- Job: shut an unused jaw window in the back wall of a busbar-mounted breaker pole. A busbar of another phase lies just outside and a live copper strip inside, with 400 V between them.
- Window: 6.5 mm wide at the middle, drafted to 6.35 mm at its ends, and 14.4 mm long, through a 1.6 mm wall, with its long side across the pole. The case parts halfway along that length.
- Behind the wall, at both ends of the window, a case rib stands 1.5 mm from the wall's inner face. The ribs begin level with the window's ends.
- Room inside: 5 mm to either side of the window's centre, and 11.5 mm from the centre to the case floor at each end.
- The busbar's face lies 0.25 mm outside the wall. Its edge covers only 1.2 mm of the window's width, along one long side.
- Laid into the open half of the case by hand or machine, before the other half closes.
- 600,000 a year.

What matters here is that nothing live can be reached or bridged through the window, and that the piece can't be pushed in or fall out. It is moulded in PA6-GF30 V0, an insulating, flame-retardant resin.

A plug of 6.2 x 14.2 mm fills the window with 0.15 mm of play on each long side, which the draft halves toward the ends, and 0.1 mm at each end. Behind it a flange of 8.3 x 20 mm overlaps the wall by 0.9 mm at the sides and 2.8 mm at the ends. The flange is 1.3 mm thick, so its ends slide into the 1.5 mm gaps between wall and ribs. The wall stops it going out and the ribs stop it going in, so it needs no snap or glue.

Both ends are alike, as each half of the case holds one. The outer face also carries a low rib, 1.5 mm wide, which ends 0.1 mm short of the busbar. It lies off centre, so the piece goes in with the rib on the busbar's side.

CAD program (CadQuery, mm):

```python
"""Wide blank."""

import cadquery as cq

POLE = 27
MID = POLE / 2
WALL = 1.6
SILL = 6.3
WINDOW_WIDE = 6.5

wide = WINDOW_WIDE

blank = (
    cq.Workplane("XZ", origin=(0, WALL + 1.45, 0))
    .rect(wide + 2 * 0.9, 20)
    .extrude(1.3)
)
plug = (
    cq.Workplane("XZ", origin=(0, WALL + 0.15, 0))
    .rect(wide - 2 * 0.15, 2 * (MID - SILL - 0.1))
    .extrude(WALL + 0.15 - 0.2)
)
rib = (
    cq.Workplane("XZ", origin=(0, 0.2, 0))
    .center(1.25 - wide / 2, 0)
    .rect(1.5, 2 * (MID - SILL - 0.3))
    .extrude(0.2 + 0.15)
)

result = blank.union(plug).union(rib)
```
